A welding robot shows its state through a window in its turret cover, and the window needs a light-passing closure. The opening is a slot with round ends, 64 mm long and 12 mm wide, cut through a raised boss. The boss's outer face curves in both directions with the cover, and the closure should follow it. Coloured LEDs sit on a board behind, and the light has to be seen from the side as well. It gets knocks from sleeves and tools, spatter now and then, and splashed water, none of which may get in. The cover is painted aluminium; there is no room for screws beside the slot. Each robot has one, so 400 a year.

Knocks rule out glass and acrylic, so I use clear polycarbonate. A doubly curved face is slow to mill and polish 400 times a year; a small mould gives it directly. The mould parts along the underside, so no parting line shows on the outer face.

The lens is 2.8 mm thick throughout, curved like the boss, so it cools evenly. At 63.7 x 11.7 mm it leaves 0.15 mm all round for glue, which both holds and seals it. Its outer face stands 0.5 mm above the boss, so some light leaves sideways.

The gate needs a place where its stub does no harm. One end is cut to a flat, set back 0.6 mm. The stub stays within the window there, and the glue fills the gap.

The model, in FreeCAD:

```python
"""Lamp lens."""

import math
import FreeCAD as App
import Part
from FreeCAD import Vector

J2_AHEAD = 130
J2_HIGH = 247
J1_SEAM = 112
SIDE_SEAM = 143
SEAM_GAP = 1
NECK_IN = SIDE_SEAM - SEAM_GAP / 2
X, Z = Vector(1, 0, 0), Vector(0, 0, 1)


def slanted(turn, tilt, distance):
    """A cover's joint face, from the bearing and the rise of its normal and its distance from the link's origin."""
    t, e = math.radians(turn), math.radians(tilt)
    out = Vector(math.cos(e) * math.cos(t), math.cos(e) * math.sin(t), math.sin(e))
    x = Z.cross(out)
    return App.Placement(out * distance, App.Rotation(x, out.cross(x), out, "ZXY"))


def top(z):
    return App.Placement(Vector(0, 0, z), App.Rotation())


TURRET_ROWS = ((0, -105, J1_SEAM, 0, 105, J1_SEAM, 105, 0, 0, 2),
               (5, -104, 132, 2, 107, 143, 109, 0, -1, 2),
               (22, -99, 167, 25, 99, 216, 113, 4, -5, 2),
               (65, -102, 181, 60, 65, 281, 115, 4, -14, 2),
               (107, -103, 182, 95, -16, 310, 102, -2, -10, 2),
               (128, -120, 183, 121, -93, 318, 66, 2, -2, 2),
               (J2_AHEAD, -NECK_IN, J2_HIGH - 64, J2_AHEAD, -NECK_IN, J2_HIGH + 64, 64, 0, 0, 2))
GASKET = 0.8
TURRET_LID = slanted(117, 54, 162)
LAMP_AT = App.Placement(Vector(-59, 145, 0), App.Rotation(Z, 95))  # on the turret cover
LAMP_WINDOW = (64, 12)
LAMP_PROUD = 3
LAMP_PAD = 54
LENS_T = 2.8
GATE_FLAT = 0.6  # one end of the lens is set back for the stub of its gate, and the glue fills the gap


def blend(rows, count):
    """count rows on the cubic B-spline that the given rows steer; it begins and ends on the outer ones."""
    rows = [[2 * a - b for a, b in zip(*rows[:2])], *rows, [2 * b - a for a, b in zip(*rows[-2:])]]
    for i in range(count):
        s = i * (len(rows) - 3) / (count - 1)
        k = min(int(s), len(rows) - 4)
        t = s - k
        shares = ((1 - t) ** 3, 3 * t**3 - 6 * t * t + 4, 1 + 3 * t + 3 * t * t - 3 * t**3, t**3)
        yield [sum(w * v for w, v in zip(shares, column)) / 6 for column in zip(*rows[k:k + 4])]


def girth(row, across, points=32):
    """Points round one section of a link."""
    inner, outer, (half, egg, lean, full) = Vector(*row[:3]), Vector(*row[3:6]), row[6:]
    chord = (outer - inner) * 0.5
    outward = (chord - across * chord.dot(across)).normalize()
    for k in range(points):
        c, s = math.cos(2 * math.pi * k / points), math.sin(2 * math.pi * k / points)
        size = (abs(c) ** full + abs(s) ** full) ** (1 / full)
        c, s = c / size, s / size
        yield inner + chord * (1 + c) + across * (half * s + egg * s * s) + outward * (lean * s * s)


def spline(points, start, end):
    """A cubic B-spline through points at the parameters 0, 1, 2 and so on, with the given end derivatives."""
    last = len(points) - 1
    poles = [points[0], points[0] + start * (1 / 3), *points[1:-1], points[-1] - end * (1 / 3), points[-1]]
    # the inner poles settle until the curve meets every point
    for sweep in range(30):
        for i in range(1, last):
            a = 3 if i == 1 else 2
            b = 3 if i == last - 1 else 2
            poles[i + 1] = (points[i] * 12 - poles[i] * a - poles[i + 2] * b) * (1 / (12 - a - b))
    curve = Part.BSplineCurve()
    curve.buildFromPolesMultsKnots(poles, [4] + [1] * (last - 1) + [4], [float(k) for k in range(last + 1)], False, 3)
    return curve.toShape()


def lofted(rings):
    """A smooth solid through rings of points, in four quarters."""
    wires = []
    for ring in rings:
        n, twice = len(ring) // 4, ring * 2
        ways = [((twice[k + 1] - twice[k - 1]) * 8 - (twice[k + 2] - twice[k - 2])) * (1 / 12) for k in range(0, 4 * n + 1, n)]
        wires.append(Part.Wire([spline(twice[q * n:q * n + n + 1], ways[q], ways[q + 1]) for q in range(4)]))
    return Part.makeLoft(wires, True, False, False, 8)


def skin(rows, across, wall=0.0):
    """A link's body; with wall, the room that lies so far inside it."""
    rings = [list(girth(row, across)) for row in blend(rows, 3 * len(rows) - 2)]
    inset = []
    for i, ring in enumerate(rings):
        before, after = rings[max(i - 1, 0)], rings[min(i + 1, len(rings) - 1)]
        flat = (ring[0] - ring[16]).cross(ring[8] - ring[24]).normalize()
        inset.append([])
        for k, p in enumerate(ring):
            along = ring[(k + 1) % len(ring)] - ring[k - 1]
            inward = flat.cross(along).normalize()
            normal = along.cross(after[k] - before[k]).normalize()
            inset[-1].append(p + inward * (wall / max(abs(inward.dot(normal)), 0.6)))
    return lofted(inset)


def turret_skin(wall=0.0):
    return skin(TURRET_ROWS, X, wall)


def on_lid(solid, lid):
    return solid.transformed((lid * top(GASKET)).inverse().toMatrix())


def lamp_slot(size, low, high):
    r = size[1] / 2
    h = size[0] / 2 - r
    outline = Part.Wire([
        Part.LineSegment(Vector(-h, -r, 0), Vector(h, -r, 0)).toShape(),
        Part.Arc(Vector(h, -r, 0), Vector(h + r, 0, 0), Vector(h, r, 0)).toShape(),
        Part.LineSegment(Vector(h, r, 0), Vector(-h, r, 0)).toShape(),
        Part.Arc(Vector(-h, r, 0), Vector(-h - r, 0, 0), Vector(-h, -r, 0)).toShape(),
    ])
    slot = Part.Face(outline).extrude(Vector(0, 0, high - low))
    return slot.transformed((LAMP_AT * top(low)).toMatrix())


LENS = [v - 0.3 for v in LAMP_WINDOW]
LENS_END = LAMP_AT.multVec(Vector(LENS[0] / 2 - GATE_FLAT, 0, LAMP_PAD + 22))

lens = lamp_slot(LENS, LAMP_PAD + 8, LAMP_PAD + 35)
lens = lens.common(on_lid(turret_skin(-LAMP_PROUD - 0.5), TURRET_LID))
lens = lens.cut(on_lid(turret_skin(LENS_T - LAMP_PROUD - 0.5), TURRET_LID))
lens = lens.cut(Part.makeBox(40, 5, 40, LENS_END - Vector(20, 0, 20)))

result = lens
Part.show(result)
```
